The outer section of a folding drone arm joins its hinge to two motors, and houses their speed controllers. Distances are from the craft's centre. A hinge fitting with a 40.1 mm socket is bonded to it from 388 to 430 mm, with an M4 locating screw on top at 410. A landing-leg clamp is bonded round it from 436 to 462 mm, with an M4 screw on the right at 449. Two motor-mount halves clamp its outer end, from 768 to 810 mm, on a 40 mm diameter, with M4 screws above and below at 789. Inside, two controllers with backs of 18 mm radius must shed their heat through this part; M3 screws at 630 and 710 mm hold one from above and one from below. The motors pull up with 214 N at 860 mm, and a drifting landing twists the part inboard of the leg with 110 N m or bends it with 200 N m. Rain enters at the motor end. Yearly need: 480.

Aluminium suits this tube because it is also the controllers' heat sink. I use 6061-T6, 40 mm outside with a 1.5 mm wall, so the 37 mm bore leaves the controllers 0.5 mm of radial play before their screws draw them against it.

At the hinge fitting's mouth, 214 N x 430 mm is 92 N m, or 55 MPa on 1,683 mm³. A landing's 200 N m gives about 120 MPa, and its twist 33 MPa of shear; 6061-T6 yields near 276 MPa. The motor end rises about 2.4 mm at full thrust.

The tube is sawn to 422 mm. All holes are drilled in one jig, because they set hinge, leg and motors square to each other: 4.2 mm for the M4 locating screws and 3.4 mm for the M3s. A 3 mm hole underneath at 545 mm, between leg clamp and controllers, lets out the water that gets past the controllers. But rain from the motor end is dammed before that, between the lower controller's end at 725 mm and the motor mount's wall across the foot of the tube's end at 810, and with that hole alone would stand about 9 mm deep there. So a second 3 mm hole underneath, at 745 mm, drains it between the controller and the mount's clamp. Anodising protects it from spray.

The part in CadQuery (millimetres):

```python
"""Outer tube."""

import cadquery as cq

CLEAR = {3: 3.4, 4: 4.5, 5: 5.5, 6: 6.6}  # ISO 273 clearance holes
MOTOR_R = 860
TUBE_D, TUBE_WALL = 40, 1.5
FOLD_R = 380
FOLD_WALL = 8
FOLD_KEY = 30
DRAIN_R, DRAIN_D = (545, 745), 3  # one drain on each side of the controllers
CLAMP_END = -50
CLAMP_KEY = -71
ESC_AT = -190
ESC_SCREWS = 80
LEG_R = 436
LEG_CLAMP_T = 26


def hole(at, along, d, depth):
    """A drilled hole that starts at a point."""
    return cq.Workplane(cq.Plane(at, (1, 0, 0), along)).circle(d / 2).extrude(depth)


OUTER_TUBE = (FOLD_R + FOLD_WALL, MOTOR_R + CLAMP_END)
ESC_HOLES = [MOTOR_R + ESC_AT + s * ESC_SCREWS / 2 for s in (-1, 1)]
OUTER_TUBE_HOLES = ([(FOLD_R + FOLD_KEY, (0, 0, 1), 4.2), (LEG_R + LEG_CLAMP_T / 2, (0, -1, 0), 4.2), *[(x, (0, 0, -1), DRAIN_D) for x in DRAIN_R]]
                    + [(MOTOR_R + CLAMP_KEY, (0, 0, s), 4.2) for s in (1, -1)] + [(x, (0, 0, s), CLEAR[3]) for x in ESC_HOLES for s in (1, -1)])

tube = (
    cq.Workplane("YZ", origin=(OUTER_TUBE[0], 0, 0))
    .circle(TUBE_D / 2)
    .circle(TUBE_D / 2 - TUBE_WALL)
    .extrude(OUTER_TUBE[1] - OUTER_TUBE[0])
)
for x, way, d in OUTER_TUBE_HOLES:
    tube = tube.cut(hole((x, 0, 0), way, d, TUBE_D))

result = tube
```
